In a robot's wrist this part takes torque from a bevel gear into a reducer's hollow input. Distances run along its axis from the point where the two bevels' axes cross.

- Bevel gear: bore 29.96 mm, from 29 to 62 mm, pitch diameter 70 mm; 6 × 6 × 12 key. It overhangs the reducer, and its back face must have a firm stop at 62 mm.
- Reducer input: bore 45 mm, from 65 to 115 mm, open at both ends, with a keyway for a 6 × 6 × 32 key.
- Torque 28 N m at peak, reversing, at 1,325 rpm. Neither joint may have play.
- Runs in grease, with no bearing of its own.
- Yearly need: 1,000.

With no bearing of its own, the shaft must sit in the reducer's input as if it were one piece with it. I make it a stepped pin in 42CrMo4, turned, keyseated and ground.

The thick end is 45.04 mm across, pressed into the 45 mm bore, and runs from 62 to 113 mm. It stops 2 mm inside the reducer's back. The thin end, Ø30.012, starts at 30 mm and takes the bevel with about 0.05 mm of interference. The step between them, at 62 mm, is the bevel's stop.

Both fits carry the reversing torque without play; the keys back them up. Their seats are 3.5 mm deep.

Bending is mild. About 950 N at the teeth, 31 mm from the step, gives 29 N m, or 11 MPa in the 30 mm section. The bores it fills set the diameters, not strength.

The part in FreeCAD (millimetres):

```python
"""Bend input shaft."""

import FreeCAD as App
import Part
from FreeCAD import Vector

# DIN 6885 A: width, sunk, length
LONG_KEY = (6, 3.5, 32)
SHORT_KEY = (6, 3.5, 12)
PRESS = 0.04
LEAD = 0.5
LARGE_BEVEL_END = 62
R30 = (30 + 0.012) / 2  # m5, for bearings and gears


def keyseat(key, diameter, middle):
    """A key's pocket in a shaft along z, on its +x side."""
    width, sunk, length = key
    x, r = diameter / 2 - sunk, width / 2
    low, high = middle - length / 2 + r, middle + length / 2 - r
    a, b = Vector(x, -r, low), Vector(x, r, low)
    c, d = Vector(x, r, high), Vector(x, -r, high)
    edges = [
        Part.Arc(a, Vector(x, 0, low - r), b).toShape(),
        Part.LineSegment(b, c).toShape(),
        Part.Arc(c, Vector(x, 0, high + r), d).toShape(),
        Part.LineSegment(d, a).toShape(),
    ]
    return Part.Face(Part.Wire(edges)).extrude(Vector(sunk + 1, 0, 0))


R45_TIGHT = (45 + PRESS) / 2
BEND_INPUT = [  # radius, height
    (0, 30), (R30 - LEAD, 30), (R30, 30 + LEAD), (R30, LARGE_BEVEL_END),
    (R45_TIGHT - LEAD, LARGE_BEVEL_END), (R45_TIGHT, LARGE_BEVEL_END + LEAD),
    (R45_TIGHT, 113 - 1), (R45_TIGHT - 1, 113), (0, 113),
]
KEYSEATS = [(SHORT_KEY, 30, 48), (LONG_KEY, 45, 90)]  # key, shaft diameter, middle

profile = Part.makePolygon([Vector(r, 0, z) for r, z in BEND_INPUT + BEND_INPUT[:1]])
shaft = Part.Face(profile).revolve(Vector(0, 0, 0), Vector(0, 0, 1), 360)
for seat in KEYSEATS:
    shaft = shaft.cut(keyseat(*seat))

result = shaft
Part.show(result)
```
